The forearm of a robot rolls about its own length on this part, and the wrist's cables pass through the middle. Distances count back from the forearm's rear face.

- Forearm: a 78 mm pilot bore 6 mm deep, with eight M5 threads and a 6 mm pin on a 92 mm circle. Its rim is 106 mm across.
- Two angular contact bearings, 60 × 85 × 13 mm, back to back, lie at 24 to 37 mm and 67 to 80 mm. The front one needs a shoulder.
- A lip seal for a 70 mm shaft runs at 15 to 22 mm. The fixed housing's face stands at 14 mm.
- A gear seats on the rear end at 91 mm, with six M5 screws on a 50 mm circle. Its collar, 60 mm in the bore, reaches forward over that end to 80 mm, where it clamps the bearings' inner rings; it also centres the gear.
- Cables: a rubber grommet, 40 mm outside.
- Bending: up to 610 N m.
- 400 a year.

Everything here turns about one axis, so it is a turned part: C45, bored through at 40 mm for the grommet and cables.

The 60 mm bearing seat leaves a 10 mm wall. The gear's M5 threads fall in the middle of that wall, with 2.5 mm of metal on each side. A 45 mm bore would break into them. At 610 N m the tube sees 610,000 / 17,000 = 36 MPa.

In front of the bearings the diameter steps up to 70 mm, which makes both the shoulder and the seal's track. Then comes a 106 mm flange, 12 mm thick, matching the forearm's rim. It runs only 2 mm from the fixed housing, so the eight screw heads are sunk into counterbores 5.5 mm deep. They are tightened before the housing goes on.

A 4 mm spigot centres the forearm, and a reamed hole takes the pin that sets its angle.

The model, in build123d:

```python
"""Spindle. z points forward along the roll axis, and the forearm's rear face is z = 156: a distance d back from it lies at z = 156 - d."""

import math
from collections import namedtuple
from build123d import *

X, Y, Z = Vector(1, 0, 0), Vector(0, 1, 0), Vector(0, 0, 1)
PITCH = {3: 0.5, 4: 0.7, 5: 0.8, 6: 1, 8: 1.25, 10: 1.5, 12: 1.75, 16: 2}
CLEAR = {3: 3.4, 4: 4.5, 5: 5.5, 6: 6.6, 8: 9, 10: 11, 16: 18}
SIX = range(30, 390, 60)
EIGHT = range(0, 360, 45)
DOWEL_D = 6


def seat(way, spot=(0, 0, 0), turn=0):
    """The place at spot whose z points along way."""
    return Location(Plane(origin=spot, x_dir=Y if abs(way.X) > 0.9 else X, z_dir=way)) * Rot(0, 0, turn)


def ring(way, centre, circle, angles):
    """Points of a bolt circle."""
    return [(seat(way, centre, angle) * Pos(circle / 2, 0, 0)).position for angle in angles]


def rounded(plane, points):
    """A closed sketch through points; a third number rounds that corner."""
    with BuildSketch() as outline:
        with BuildLine():
            Polyline(*[point[:2] for point in points], close=True)
        make_face()
        for u, v, radius in (point for point in points if len(point) == 3):
            fillet(outline.vertices().sort_by_distance((u, v, 0))[0], radius)
    return plane * outline.face()


def chamfered(points):
    """The corners of a turned profile (radius, z); a third number chamfers that corner."""
    corners = []
    for k, point in enumerate(points):
        here = Vector(*point[:2])
        if len(point) == 3:
            corners += [tuple(here + (Vector(*points[n % len(points)][:2]) - here).normalized() * point[2])[:2] for n in (k - 1, k + 1)]
        else:
            corners.append(point)
    return corners


def spun(points, way=Z, centre=(0, 0, 0)):
    """A body of revolution about way, from (radius, height) points as for rounded()."""
    with BuildPart() as body:
        revolve(rounded(Plane.XZ, points), axis=Axis.Z)
    return body.part.moved(seat(way, centre))


def oblong(plane, u0, u1, v0, v1, radius):
    return rounded(plane, [(u0, v0, radius), (u1, v0, radius), (u1, v1, radius), (u0, v1, radius)])


Cut = namedtuple("Cut", "kind way spots d depth above cored lead size", defaults=(0, 0, 0, None))


def recess(way, spots, d, depth, above=0, cored=0, island=None):
    """A milled counterbore or spot face; with an island, a ring."""
    return Cut("recess", way, [Vector(s) for s in spots], d, depth, above, cored, size=island)


def drilled(way, spots, d, depth):
    return Cut("drill", way, [Vector(s) for s in spots], d, depth)


def reamed(way, spots, d, depth):
    return Cut("ream", way, [Vector(s) for s in spots], d, depth)


def tapped(way, spots, d, depth, pitch=None):
    return Cut("tap", way, [Vector(s) for s in spots], d, depth, size=pitch or PITCH[d])


def tap_drill(cut):
    """Diameter and depth of the hole under a thread."""
    return math.ceil(round(cut.d - cut.size, 2) * 10) / 10, cut.depth + 2.5 * cut.size


def machine(cuts):
    """Cuts these features into the part that is being built."""
    for cut in cuts:
        r = cut.d / 2
        if cut.kind == "flat":
            w, h = cut.size
            extrude(oblong(Plane(seat(cut.way, cut.spots[0])), -w / 2, w / 2, -h / 2, h / 2, r), amount=cut.above, dir=cut.way, mode=Mode.SUBTRACT)
            continue
        top = cut.above or (0.5 if cut.kind in ("drill", "tap", "ream") else 0)
        mouth = [(r + cut.lead, 0), (r, -cut.lead)] if cut.lead else [(r, top)]
        floor = [(r, -cut.depth), (0, -cut.depth)]
        if cut.kind == "tap":
            core, deep = tap_drill(cut)
            floor = [(r, -cut.depth), (core / 2, -cut.depth), (core / 2, -deep), (0, -deep)]
        island = cut.size / 2 if cut.kind == "recess" and cut.size else 0
        hole = spun([(island, top), *mouth, *floor[:-1], (island, floor[-1][1])])
        with Locations(*[seat(cut.way, spot) for spot in cut.spots]):
            add(hole, mode=Mode.SUBTRACT)


NOSE_ANGLES = [22.5 + a for a in EIGHT]
ROOT_X, ROOT_D, ROOT_PILOT, ROOT_CIRCLE = 156, 106, 78, 92
PLAY = 0.02
SLIP = 0.005
NOSE_FRONT = 142
ROLL_GEAR_X = 49
ROLL_FACE = 16
SPINDLE_BORE, SPINDLE_CIRCLE, SPINDLE_FLANGE, SPINDLE_NECK = 40, 50, 144, 70
ROLL_SHOULDER = NOSE_FRONT - 10
SPINDLE = [(SPINDLE_BORE / 2, ROLL_GEAR_X + ROLL_FACE, 1), (30 - SLIP, ROLL_GEAR_X + ROLL_FACE, 1), (30 - SLIP, ROLL_SHOULDER), (SPINDLE_NECK / 2, ROLL_SHOULDER, 0.5), (SPINDLE_NECK / 2, SPINDLE_FLANGE),
           (ROOT_D / 2, SPINDLE_FLANGE, 1), (ROOT_D / 2, ROOT_X, 0.5), (ROOT_PILOT / 2 - PLAY, ROOT_X), (ROOT_PILOT / 2 - PLAY, ROOT_X + 4, 0.5), (SPINDLE_BORE / 2, ROOT_X + 4, 1)]
SPINDLE_CUTS = [recess(-Z, ring(Z, (0, 0, SPINDLE_FLANGE), ROOT_CIRCLE, NOSE_ANGLES), 9.5, 5.5), drilled(-Z, ring(Z, (0, 0, SPINDLE_FLANGE + 5.5), ROOT_CIRCLE, NOSE_ANGLES), CLEAR[5], 7.5),
                tapped(-Z, ring(Z, (0, 0, ROLL_GEAR_X + ROLL_FACE), SPINDLE_CIRCLE, SIX), 5, 11), reamed(-Z, ring(Z, (0, 0, SPINDLE_FLANGE), ROOT_CIRCLE, [90]), DOWEL_D, ROOT_X - SPINDLE_FLANGE + 1)]
profile = SPINDLE
cuts = SPINDLE_CUTS

with BuildPart() as part:
    revolve(rounded(Plane.XZ, chamfered(profile)), axis=Axis.Z)
    machine(cuts)

result = part.part
```
